The head of a lifting arm has two side plates 230 mm apart, and between them a lever and a cylinder rod move; this cover closes the brow, top and back against fingers and dust, carries no load and must come off for service. Take the knee where brow and top meet as datum: the plates' edges fall forward at 27 degrees, run level 325 mm to the rear and turn down there with a 70 mm radius, and the back is to be closed to about 500 mm below the top. Three cross spacers, 20 mm thick and 226 mm long, with M10 screws through the plates, lie 40 mm inside the outline: one 85 mm down the brow, two at the back 100 and 465 mm below the top. A link 45 mm deep swings up to 30 degrees about a pin 180 mm forward and 170 mm down. Yearly need: 40.

With no load to carry, 2 mm DC01 is enough. One laser-cut strip covers all three faces, so no seam crosses the top. It is 229 mm wide, which leaves 0.5 mm to each side plate. Fine dust can still fall through these two slits and through the tabs' reliefs in the brow: the cover sheds dust, but does not seal. The back corner is rolled to the plates' 70 mm radius, and the knee is a plain fold.

Six tabs, 40 mm wide, fold inwards beside the three spacers. Each has an 11 mm hole and is clamped between a spacer's end and the side plate, so the screws that hold the head together hold the cover too, and nothing shows on top. But once the six screws are out, nothing would hold loose spacers, which weigh 0.53 kg each: they could drop into the head or out below its back, and nobody could hold them in line behind the closed strip when it goes on again. Each spacer is therefore tacked to one of its two tabs with two 5 mm welds round its rim, while a screw through the hole keeps it in line. The spacers' designer is asked to leave these three unplated, because zinc makes the welds porous and its fumes are harmful. The program builds the cover alone, and names the welds in a comment. The spacers come off with the cover, 5.4 kg in all; their threads are plugged for painting. Reliefs 4 mm wide beside each tab keep the folds from tearing the strip.

The brow stops 218 mm from the knee. There the raised link still passes about 30 mm beneath its lip. The back ends 505 mm below the top, past the lower spacer. The strip is painted after folding and tacking, and the spacers with it.

CAD program (CadQuery, mm):

```python
"""Hood. Brow, top and back of the head in one strip; the origin is at the knee between brow and top."""

import math
import cadquery as cq

CLEAR = {4: 4.5, 5: 5.5, 6: 6.6, 8: 9, 10: 11, 12: 13.5, 16: 17.5}
HEAD_W = 230
HEAD_REAR = -450
HEAD_TOP = 2825
KNEE_X = -125
BROW = 27
REAR_R = 70
SPACER_INSET = 40
BROW_SPACER = 85
REAR_SPACER_Z = (2360, 2725)
COVER_T, COVER_R = 2, 2
HOOD_BROW_L, TAB_W, TAB_H, TAB_RELIEF, HOOD_GAP = 218, 40, 55, 4, 0.5


def sin(angle):
    return math.sin(math.radians(angle))


def cos(angle):
    return math.cos(math.radians(angle))


def tan(angle):
    return math.tan(math.radians(angle))


def polar(radius, angle):
    return radius * cos(angle), radius * sin(angle)


def round_edge(body, point, radius):
    """Rounds the edge whose middle is at the point."""
    return body.edges(cq.selectors.NearestToPointSelector(point)).fillet(radius)


def hood_tab():
    """A pair of tabs, folded in from the hood's edges: x runs along the hood, z inward from its outer face."""
    half, foot = HEAD_W / 2, HEAD_W / 2 - COVER_R - 2 * COVER_T
    tab = (
        cq.Workplane("YZ", origin=(-TAB_W / 2, 0, 0))
        .polyline([(foot, 0), (half, 0), (half, TAB_H), (half - COVER_T, TAB_H), (half - COVER_T, COVER_T), (foot, COVER_T)])
        .close()
        .extrude(TAB_W)
    )
    tab = round_edge(tab, (0, half - COVER_T, COVER_T), COVER_R)
    tab = round_edge(tab, (0, half, 0), COVER_R + COVER_T)
    hole = cq.Workplane("XZ", origin=(0, half + 1, SPACER_INSET)).circle(CLEAR[10] / 2).extrude(COVER_T + 2)
    return tab.cut(hole).mirror("XZ", union=True)


back, bottom, t = HEAD_REAR - KNEE_X, REAR_SPACER_Z[0] - TAB_W - HEAD_TOP, COVER_T
lip = polar(HOOD_BROW_L, -BROW)
# Before painting, a spacer is tacked to one tab of each pair, with two 5 mm welds round its rim
tabs = [cq.Plane((BROW_SPACER * cos(BROW), 0, -BROW_SPACER * sin(BROW)), (cos(BROW), 0, -sin(BROW)), (-sin(BROW), 0, -cos(BROW))),
        *[cq.Plane((back, 0, z - HEAD_TOP), (0, 0, 1), (1, 0, 0)) for z in REAR_SPACER_Z]]

part = (
    cq.Workplane("XZ", origin=(0, HEAD_W / 2 - HOOD_GAP, 0))
    .polyline([lip, (0, 0), (back, 0), (back, bottom), (back + t, bottom), (back + t, -t),
               (-t * tan(BROW / 2), -t), (lip[0] - t * sin(BROW), lip[1] - t * cos(BROW))])
    .close()
    .extrude(HEAD_W - 2 * HOOD_GAP)
)
# The inside of each bend comes first, so that the sheet is never cut through
part = round_edge(part, (back + t, 0, -t), REAR_R - t)
part = round_edge(part, (back, 0, 0), REAR_R)
part = round_edge(part, (-t * tan(BROW / 2), 0, -t), COVER_R)
part = round_edge(part, (0, 0, 0), COVER_R + t)

for plane in tabs:
    relief = (
        cq.Workplane(plane)
        .pushPoints([(0, -HEAD_W / 2), (0, HEAD_W / 2)])
        .box(TAB_W + 2 * TAB_RELIEF, 2 * (COVER_R + 2 * t), 3 * t)
    )
    pair = cq.Workplane(obj=hood_tab().val().moved(cq.Location(plane)))
    part = part.cut(relief).union(pair)

result = part
```
